Small bracket that ties a cabinet cover to a frame post from inside. Eight per station, 160 a year.

- The covers are 2 mm steel sheet. No screw head or hole may show on their outside.
- The posts are 40 mm square tube with an M5 thread in the middle of one face. That face is square to the cover, so the screw runs parallel to the sheet.
- Measured from the cover's inner face, the thread is 48 mm away in six places and 28 mm away in two.
- A screwdriver reaches the thread from inside the cabinet.
- The bracket keeps the cover's edge from pulling away or rattling. Where the thread is 48 mm away, other screws and supports share the cover's weight. In the two places at 28 mm, the two brackets alone carry their cover, about 6.6 kg with its switches.
- Indoors, dry, 20 to 23 °C.

The screw runs parallel to the cover, so the bracket is an L: one leg lies on the post and the other on the back of the cover.

The leg on the post is 60 mm long and 40 mm wide. It has two 5.5 mm holes, 28 and 48 mm from the cover, so one bracket suits both post positions. Beyond the farther hole 9 mm of metal remains, which keeps the screw's head fully on the sheet.

The two brackets that carry a cover alone take 6.6 × 9.81 / 2 = 32 N each, along the post. An M5 screw tightened to 2 kN holds 0.1 × 2000 = 200 N by friction, so they do not slip.

The other leg is 26 mm high. Outside the bend this leaves about 22 × 40 mm of flat land for spot welds, which put no hole or screw head in the cover's outer face.

I use 2 mm DC01, the same thickness as the cover, so the spot welds join equal sheets. The blank is laser-cut and takes a single bend of 2 mm inside radius. It is welded on before the cover is powder coated.

The part in OpenSCAD (millimetres):

```openscad
// Cleat.
// Spot welded behind a panel and screwed to a post.
// The origin is on the post's face, at the hole farther from the cover.
// The cover's inner face lies at x = 48.

$fn = 96;

T = 2;            // sheet, and its inside bend radius
CLEARANCE = 5.5;  // M5

width = 40;
start = -12;
end = 48;
height = 26;
screw_places = [0, 20];

eps = 0.01;

function arc(centre, r, from, to, steps = $fn / 4) =
    [for (i = [0 : steps])
        let (a = from + (to - from) * i / steps)
        centre + r * [cos(a), sin(a)]];

// Bent sheet, in x and z.
module fold() {
    bend = [end - 2 * T, 2 * T];
    polygon(concat(
        [[start, 0]],
        arc(bend, 2 * T, -90, 0),
        [[end, height], [end - T, height]],
        arc(bend, T, 0, -90),
        [[start, T]]
    ));
}

module cleat() {
    difference() {
        rotate([90, 0, 0])
            linear_extrude(width, center = true)
                fold();

        // Clearance holes
        for (x = screw_places)
            translate([x, 0, -eps])
                cylinder(d = CLEARANCE, h = T + 2 * eps);
    }
}

cleat();
```
